- 8,000 a year, for a classroom robot car.
- Carries a rubber tyre and passes the drive to it.
- Datum: the tyre's middle plane, outward positive.
- Tyre: beads of 49.5 mm bore, to be stretched slightly and glued. They lie between 9 and 11 mm each side of the datum and must be held from sliding off. The sidewalls start at 53 mm diameter.
- Drive: a 12 mm hexagon from -10 to its end at -3.5, with an M4 thread in that end.
- Wheel screw: M4 x 6, button head 7.6 mm across and 2.2 high.
- A rubber plug, 11.5 mm over its ring, closes the screw's recess.
- Torque 0.35 N m at most; 7 N of load, 5 N of side force at a 34 mm radius.
- Dry rooms, knocks against furniture.

At 8,000 a year a mould is justified, and ABS stands knocks. The tyre seat is 50 mm across, so the beads stretch by 0.5 mm, and it lies between 53 mm flanges that keep them in place. That groove can't leave a straight-pull mould, so two slides form it. The barrel under the seat is 1.4 to 1.8 mm thick.

The hexagon ends inside the wheel's width, so ten spokes run flat from the edge, then curve down to a sunken nave. They have 1.5° of draft, and the mould halves meet at their backs.

The hexagon socket is 5.5 mm deep with a flared mouth. Above it a 1.6 mm floor is clamped by the screw, which leaves 4.4 mm of thread in the hub. An 11 mm recess clears the screw head and squeezes the plug's ring by 0.25 mm all round.

The part in build123d (millimetres):

```python
"""Rim."""

import math
from build123d import *

M4_CLEAR = 4.5
RIM_D, RIM_W, SEAT_D, FLANGE_T = 53, 25, 50, 1.5
LIP_R, LEDGE_R, LEDGE_Z, BARREL_R = 24.3, 23.2, 11.2, 23.6
SPOKES, SPOKE_HUB_W, SPOKE_RIM_W, KNEE_R, SPOKE_ARC_R = 10, 2.3, 4.4, 20, 36
SPOKE_BACK_Z, LAND, DRAFT, ROOT_R = 9.3, 0.3, 1.5, 0.5
NAVE_R, NAVE_Z, RECESS_D, CAP_Z = 7, 3, 11, 1.5
NAVE_BOSS_R, NAVE_BOSS_Z = 8.7, -3
SCREW_SEAT_Z, SOCKET_FLOOR_Z, SOCKET_END_Z, SOCKET_AF = -1.9, -3.5, -9, 12.2
SEAT_CORNER_R = 0.3


def near(sketch, points):
    """The sketch's vertices that lie at these points."""
    return [v for v in sketch.vertices() if any(math.dist((v.X, v.Y), p) < 0.01 for p in points)]


SPOKE_BACK = [(NAVE_BOSS_R - 0.5, NAVE_BOSS_Z), (NAVE_BOSS_R + 0.5, NAVE_BOSS_Z), (KNEE_R + 0.5, SPOKE_BACK_Z), (LIP_R + 0.3, SPOKE_BACK_Z)]

face, seat = RIM_W / 2, SEAT_D / 2
flange, depth = face - FLANGE_T, face - SOCKET_FLOOR_Z
hub_w, rim_w = (w / 2 + depth * math.tan(math.radians(DRAFT)) for w in (SPOKE_HUB_W, SPOKE_RIM_W))  # half widths at the back
with BuildPart() as rim:
    with BuildSketch(Plane.XY.offset(SOCKET_FLOOR_Z)), PolarLocations(0, SPOKES):
        Polygon((RECESS_D / 2 + 0.5, -hub_w), (RIM_D / 2, -rim_w), (RIM_D / 2, rim_w), (RECESS_D / 2 + 0.5, hub_w), align=None)
    extrude(amount=depth + 1, taper=DRAFT)
    with BuildSketch(Plane.YZ):  # the spokes are flat at the lip, then dive to the nave
        with BuildLine():
            dive = RadiusArc((KNEE_R, face), (NAVE_R - 0.2, NAVE_Z - 0.4), -SPOKE_ARC_R)
            Polyline(dive @ 1, (NAVE_R - 0.5, NAVE_BOSS_Z), *SPOKE_BACK[1:], (SPOKE_BACK[-1][0], face), dive @ 0)
        make_face()
    revolve(axis=Axis.Z, mode=Mode.INTERSECT)
    with BuildSketch(Plane.YZ) as section:
        Polygon((LIP_R, face), (LIP_R - 0.1, LEDGE_Z + 0.5), (LEDGE_R + 0.1, LEDGE_Z), (LEDGE_R, SPOKE_BACK_Z + LAND), (LEDGE_R, SPOKE_BACK_Z - LAND),
                (BARREL_R, -face), (RIM_D / 2, -face), (RIM_D / 2, -flange - 0.1), (seat, -flange), (seat, flange), (RIM_D / 2, flange + 0.1),
                (RIM_D / 2, face - 0.3), (RIM_D / 2 - 0.3, face), align=None)  # barrel
        Polygon((NAVE_R, NAVE_Z), (RECESS_D / 2 + 0.3, NAVE_Z), (RECESS_D / 2, CAP_Z), (RECESS_D / 2, SCREW_SEAT_Z), (M4_CLEAR / 2, SCREW_SEAT_Z),
                (M4_CLEAR / 2, SOCKET_END_Z), (NAVE_BOSS_R - 0.2, SOCKET_END_Z), (NAVE_BOSS_R, NAVE_BOSS_Z - LAND), (NAVE_BOSS_R, NAVE_BOSS_Z + LAND),
                (NAVE_R + 0.3, 0.3), align=None)  # nave
        fillet(near(section, [(seat, -flange), (seat, flange), (LIP_R - 0.1, LEDGE_Z + 0.5)]), ROOT_R)
        fillet(near(section, [(RECESS_D / 2, SCREW_SEAT_Z)]), SEAT_CORNER_R)
    revolve(axis=Axis.Z)
    for play, length, taper in ((0.04, SOCKET_FLOOR_Z - SOCKET_END_Z, 0.5), (0.45, 0.6, 45)):  # 12 mm hexagon wheel drive, and its lead-in
        with BuildSketch(Plane.XY.offset(SOCKET_END_Z)):
            RegularPolygon(SOCKET_AF / 2 + play, 6, major_radius=False)
        extrude(amount=length, taper=taper, mode=Mode.SUBTRACT)

result = rim.part
```
